- Job: carries the right end of a gantry's moving beam on a rail carriage.
- Datum: centre of the carriage's top face.
- Between carriage and holder lies a 6 mm plate that clamps a belt. The holder's screws pass through it into four M3 threads on a 20 mm square, 3.5 deep.
- The carriage's steel body is 27 wide and 32.4 long; the holder must line up with its outer side.
- Beam: 40 wide, 20 high, underside 16 up, end 13.5 outboard. M4 nuts sit in its side slots, 26 up. It must lift out upward.
- A belt 6 wide and 1.4 thick passes front to rear, 1 outboard and 12.7 up, without touching.
- Load: up to 32 N down, and 31 N front to rear from the belt.
- Required: 50 a year, no moulds.

Since the beam must lift out, the holder is a block with a pocket open at the top: 40.3 wide for the 40 mm beam, floor at 16. Two M4 screws from the front and two from the rear pull on the beam's slots through cheeks 15 thick. A thin end wall closes the pocket 0.4 beyond the beam.

Below the floor a tunnel of 7.4 x 3.4 lets the belt through. It lies between the carriage screws, which stand 10 to each side. Their heads are sunk to 12.5 above the carriage, under the beam; an M3 x 16 on a 0.5 washer then has 3.0 mm in the 3.5 mm thread.

A lip reaches 1.5 below the carriage's top along its outer side and lines the holder up, with 0.15 of play.

PETG is printed, as no mould is allowed. Stood on its outer face, the pocket rises upright and the tunnel is bridged, so no supports are needed.

The part in build123d (millimetres):

```python
"""Right beam holder. Stands on the belt clamp, centred on the right Y carriage."""

import math
from build123d import *

CELL = 20
RAIL_X = 204.5
CAR_W = 27
CAR_BLOCK_L = 32.4
CAR_HOLES = 20
CLEAR = {3: 3.4, 4: 4.5, 5: 5.5}
COUNTERBORES = {3: 7.5, 4: 7.6, 5: 9.2}  # that for M3 takes a washer
LEAD_IN = 0.5
BELT_PITCH = 2
TEETH = 20
PITCH_R = TEETH * BELT_PITCH / (2 * math.pi)
Y_BELT_OUT = 1
BEAM_L = 437
BEAM_LEFT = -219
BEAM_END_PLAY = 0.4
HOLDER_FLOOR, HOLDER_HALF, HOLDER_CHAMFER, HOLDER_PLAY = 16, 35, 5, 0.15
HOLDER_H = HOLDER_FLOOR + CELL
HOLDER_OUT = 220
HOLDER_LIP = 1.5  # reference edge against the carriage's side
HOLDER_SCREW_GRIP, BEAM_SCREW_GRIP = 12.5, 7
BEAM_SCREWS_OUT = (-1, 8.5)  # outward from the Y rail
TUNNEL_W, TUNNEL_H = 7.4, 3.4  # the belt's return run passes here
CLAMP_PLATE_T = 6
Y = Vector(0, 1, 0)
Z = Vector(0, 0, 1)
ON = (Align.CENTER, Align.CENTER, Align.MIN)


def place(origin, z_dir=Z, x_dir=None):
    return Location(Plane(origin=Vector(origin), x_dir=x_dir, z_dir=z_dir))


def block(xs, ys, zs, mode=Mode.ADD):
    """A box between two faces on each axis."""
    with Locations((sum(xs) / 2, sum(ys) / 2, sum(zs) / 2)):
        Box(*(abs(b - a) for a, b in (xs, ys, zs)), mode=mode)


def both(width, middle=0):
    return (middle - width / 2, middle + width / 2)


def beam_seat(side, end):
    """What both beam holders have cut out, about the carriage's top: side is the way outward, end where the beam's pocket stops."""
    inner, half, floor = -side * CAR_W / 2, CELL + HOLDER_PLAY, HOLDER_FLOOR
    with BuildPart() as cuts:
        with BuildSketch(Plane.YZ.offset(end)):
            flank = [(half, floor), (half, HOLDER_H - LEAD_IN), (half + LEAD_IN, HOLDER_H)]
            Polygon(*flank, *[(-y, z) for y, z in flank[::-1]], align=None)
        extrude(amount=inner - end)
        block(both(TUNNEL_W, side * Y_BELT_OUT), both(2 * HOLDER_HALF), both(TUNNEL_H, 2 * PITCH_R))
        with GridLocations(CAR_HOLES, CAR_HOLES, 2, 2):
            Cylinder(CLEAR[3] / 2, floor, align=ON)
            with Locations((0, 0, HOLDER_SCREW_GRIP)):
                Cylinder(COUNTERBORES[3] / 2, floor - HOLDER_SCREW_GRIP, align=ON)
        for y in both(CAR_HOLES):  # the inner counterbores run out at the holder's face
            block((-side * CAR_HOLES / 2, inner), both(COUNTERBORES[3], y), (HOLDER_SCREW_GRIP, floor))
        for way in (1, -1):
            with Locations(*[place((side * x, way * CELL, floor + CELL / 2), way * Y) for x in BEAM_SCREWS_OUT]):
                Cylinder(CLEAR[4] / 2, HOLDER_HALF - CELL, align=ON)
                with Locations((0, 0, BEAM_SCREW_GRIP)):
                    Cylinder(COUNTERBORES[4] / 2, HOLDER_HALF - CELL - BEAM_SCREW_GRIP, align=ON)
    return cuts.part


out = HOLDER_OUT - RAIL_X
with BuildPart() as holder:
    block((-CAR_W / 2, out), both(2 * HOLDER_HALF), (CLAMP_PLATE_T, HOLDER_H))
    chamfer(holder.edges().filter_by(Axis.X).group_by(Axis.Z)[-1], HOLDER_CHAMFER)
    block((CAR_W / 2 + HOLDER_PLAY, out), both(CAR_BLOCK_L), (-HOLDER_LIP, CLAMP_PLATE_T))
    add(beam_seat(1, BEAM_LEFT + BEAM_L + BEAM_END_PLAY - RAIL_X), mode=Mode.SUBTRACT)

result = holder.part
```
